The battery hatch of a hospital robot is a curved skin of 3 mm white ABS. Behind it a flat steel bar, 318 mm long, 44 mm high and 4 mm thick, holds the battery in. Design the piece that joins the hatch to this bar; 150 a year.

Take the bar's outer face as the datum, and the middle of the bar as centre. The bar has two M4 threads on its centre line, 60 mm to each side. The skin has a 9 mm hole in front of each. The skin's inside is 39.3 mm away at the centre and 36.7 mm away at the screws. It is rounded in plan with a radius of 694 mm, and in height with a radius of 617 mm about a point 58 mm below the centre line.

No fastener may show as a lump on the outside, and tightening must not dent the skin. People lean on the hatch, so allow 150 N. It is wiped down daily.

The gap is almost 40 mm deep and one side is doubly curved. At 150 a year that suits a print in ABS, which also glues well to the ABS skin. It prints standing on the flat face that meets the bar, so the curved face needs no support.

The curved face follows the skin's inside with 0.1 mm left for glue. Only the two screws and their driver then pass through the visible surface, by the holes that it has.

The outline is a slot 150 mm long and 30 mm high, with a 90 × 20 mm window in the middle. This leaves a solid boss round each screw and two 5 mm ribs between them, which support the skin where people lean and save print time.

Each screw sits at the bottom of a 9 mm well, on a floor 7 mm thick. An M4x12 is then long enough to pass through the 4 mm bar, and its clamping force stays between that floor and the bar. The skin is never squeezed.

Left open, the wells would miss the daily wipe: they run 33 mm deep, where a cloth doesn't reach and dirt stays. So a plug of soft silicone rubber, 9.5 mm across and 8 mm long, closes each one once its screw is tight. The well squeezes it by 0.25 mm all round, which holds it against a cloth, and it reaches about 5 mm into the block, so it covers the glue line too.

The plug is pressed in until no edge stands proud. The skin slopes there, so the opposite edge lies 1.1 mm deep, which a cloth still reaches. To get at the screw, a small wood screw is turned into the plug and pulls it out. A new plug goes back in, as the pierced one would hold dirt.

The model, in FreeCAD:

```python
"""Hatch block.

The origin lies on the floor under the robot's middle, with z up and y pointing out through the hatch.
The bar's outer face is at y = 290, and its middle at x = 0, z = 188.
"""

import math
import FreeCAD as App
import Part
from FreeCAD import Vector

SIDES = (1, -1)
BACK = Vector(0, 1, 0)
CLEAR = {3: 3.4, 4: 4.5, 5: 5.5, 6: 6.6, 8: 9, 10: 11}  # ISO 273, medium
LENGTH, END_R = 670, 700
WAIST_Z = 130
FLANK_R, FLANK_DEG = 620, 13
WALL, GLUE = 3, 0.1
HATCH_Z = 188
HATCH_SCREW_X = 60
LUG_T = 7
TAIL_Y = 286
RETAINER_T = 4


def skin(wall=0):
    """The body under the skin: the flank, swept round the bowed end."""
    centre = Vector(0, LENGTH / 2 - END_R, 0)
    radius = FLANK_R - wall
    low, mid, high = [
        centre + Vector(END_R - FLANK_R + radius * math.cos(a), 0, WAIST_Z + radius * math.sin(a))
        for a in (0, math.radians(FLANK_DEG / 2), math.radians(FLANK_DEG))
    ]
    rib = Part.Arc(low, mid, high).toShape()
    rest = Part.makePolygon([high, centre + Vector(0, 0, high.z), centre + Vector(0, 0, low.z), low])
    profile = Part.Face(Part.Wire([rib] + rest.Edges))
    return profile.revolve(centre, Vector(0, 0, 1), 180)


seat = TAIL_Y + RETAINER_T
x, r = HATCH_SCREW_X, 15
low, high = HATCH_Z - r, HATCH_Z + r
slot = Part.Wire([
    Part.LineSegment(Vector(-x, seat, low), Vector(x, seat, low)).toShape(),
    Part.Arc(Vector(x, seat, low), Vector(x + r, seat, HATCH_Z), Vector(x, seat, high)).toShape(),
    Part.LineSegment(Vector(x, seat, high), Vector(-x, seat, high)).toShape(),
    Part.Arc(Vector(-x, seat, high), Vector(-x - r, seat, HATCH_Z), Vector(-x, seat, low)).toShape(),
])
part = Part.Face(slot).extrude(BACK * 60)
window = 2 * HATCH_SCREW_X - 30
part = part.cut(Part.makeBox(window, 60, 20, Vector(-window / 2, seat, HATCH_Z - 10)))
part = part.common(skin(WALL + GLUE))
for k in SIDES:
    part = part.cut(Part.makeCylinder(CLEAR[4] / 2, 60, Vector(k * HATCH_SCREW_X, seat, HATCH_Z), BACK))
    # wells, each closed by a soft plug of 9.5 x 8
    part = part.cut(Part.makeCylinder(9 / 2, 60, Vector(k * HATCH_SCREW_X, seat + LUG_T, HATCH_Z), BACK))

result = part
Part.show(result)
```
